Keep hose water out of the joint between a servo motor's flat body and the cast base of its power socket. The base's foot is 39.5 mm square with 2.5 mm corners. At the middle of each side a metal pad, 16 long and 1.2 deep from the edge, touches the body and fixes the gap at 0.8 mm. M3 screws pass at ±14.7 mm from the centre both ways. The foot's hollow is a cross, 31.5 mm over its arms and 22.8 across each.

Inside it, a grommet's lip, 24 x 14 with round ends, lies 6 mm to one side of the centre, long side across, and an 8 mm earth lug lies 10.7 mm to the other side. There may be oil. 20,000 a year.

A flat ring of nitrile sheet, cut with a steel-rule die, is enough here, because the metal pads and not the screws set the squeeze: 1.0 mm goes to 0.8, or 20%.

The outline follows the foot and is notched at each pad, 16.8 by 1.4 mm, so that rubber cannot creep between the metal faces and break the earth path. The window is a cross like the hollow above it, 31.1 mm over its arms and 20 across each. That leaves 2.8 mm of rubber behind the pads, the narrowest place, and about 3 mm or more round each 3.2 mm screw hole. The window's inner corners are well rounded, which lets the grommet's lip pass with 1 mm to spare; the earth lug has 0.8 mm.

The part in FreeCAD (millimetres):

```python
"""Pedestal gasket."""

import math
import FreeCAD as App
import Part
from FreeCAD import Vector

GASKET_T = 1
SHELL_HOLES = 29.4
PEDESTAL_W = 39.5
PEDESTAL_R = 2.5
PEDESTAL_SIDE, PEDESTAL_PAD = 4, (16, 1.2)  # wall at the foot; four bare pads stop the squeeze and earth the pedestal


def polar(r, angle):
    return r * math.cos(math.radians(angle)), r * math.sin(math.radians(angle))


def turned(points, angle):
    """Points (x, y[, radius]) turned about the origin."""
    c, s = polar(1, angle)
    return [(p[0] * c - p[1] * s, p[0] * s + p[1] * c, *p[2:]) for p in points]


def around(points, count):
    return [p for k in range(count) for p in turned(points, k * 360 / count)]


def outline(points):
    """A face from corners (x, y, radius)."""
    corners = []
    for i, (x, y, radius) in enumerate(points):
        corner = Vector(x, y, 0)
        before = (Vector(*points[i - 1][:2], 0) - corner).normalize()
        after = (Vector(*points[(i + 1) % len(points)][:2], 0) - corner).normalize()
        half = before.getAngle(after) / 2
        inward = (before + after).normalize()
        setback = radius / math.tan(half)
        middle = corner + inward * (radius / math.sin(half) - radius)
        corners.append((corner + before * setback, middle, corner + after * setback))
    edges = []
    for i, (start, middle, end) in enumerate(corners):
        edges.append(Part.Arc(start, middle, end).toShape())
        edges.append(Part.LineSegment(end, corners[(i + 1) % len(corners)][0]).toShape())
    return Part.Face(Part.Wire(edges))


SHELL_SCREWS = around([(SHELL_HOLES / 2, SHELL_HOLES / 2)], 4)
PEDESTAL_CORNERS = around([(PEDESTAL_W / 2, PEDESTAL_W / 2, PEDESTAL_R)], 4)


def pedestal_window(wall, boss):
    """The pedestal's hollow: a square whose corners go round the four screws."""
    a, b = PEDESTAL_W / 2 - wall, SHELL_HOLES / 2 - boss
    return around([(a, b, 1.4), (b, b, a - b - 1.45), (b, a, 1.4)], 4)


def between_pads(play=0):
    """Where the gasket lies: all of the foot but its four pads."""
    along, inside = PEDESTAL_PAD[0] / 2 + play, PEDESTAL_W / 2 - PEDESTAL_PAD[1] - play / 2
    land = Part.makeBox(2 * PEDESTAL_W, 2 * PEDESTAL_W, GASKET_T, Vector(-PEDESTAL_W, -PEDESTAL_W, 0))
    pad = Part.makeBox(PEDESTAL_W, 2 * along, GASKET_T, Vector(inside, -along, 0))
    return land.cut([pad.rotated(Vector(0, 0, 0), Vector(0, 0, 1), k * 90) for k in range(4)])


GASKET_HOLE, GASKET_WINDOW = 3.2, pedestal_window(PEDESTAL_SIDE + 0.2, 4.7)

gasket = outline(PEDESTAL_CORNERS).extrude(Vector(0, 0, GASKET_T))
gasket = gasket.common(between_pads(0.4))
gasket = gasket.cut(outline(GASKET_WINDOW).extrude(Vector(0, 0, GASKET_T)))
gasket = gasket.cut([Part.makeCylinder(GASKET_HOLE / 2, GASKET_T, Vector(x, y, 0)) for x, y in SHELL_SCREWS])

result = gasket.removeSplitter()
Part.show(result)
```
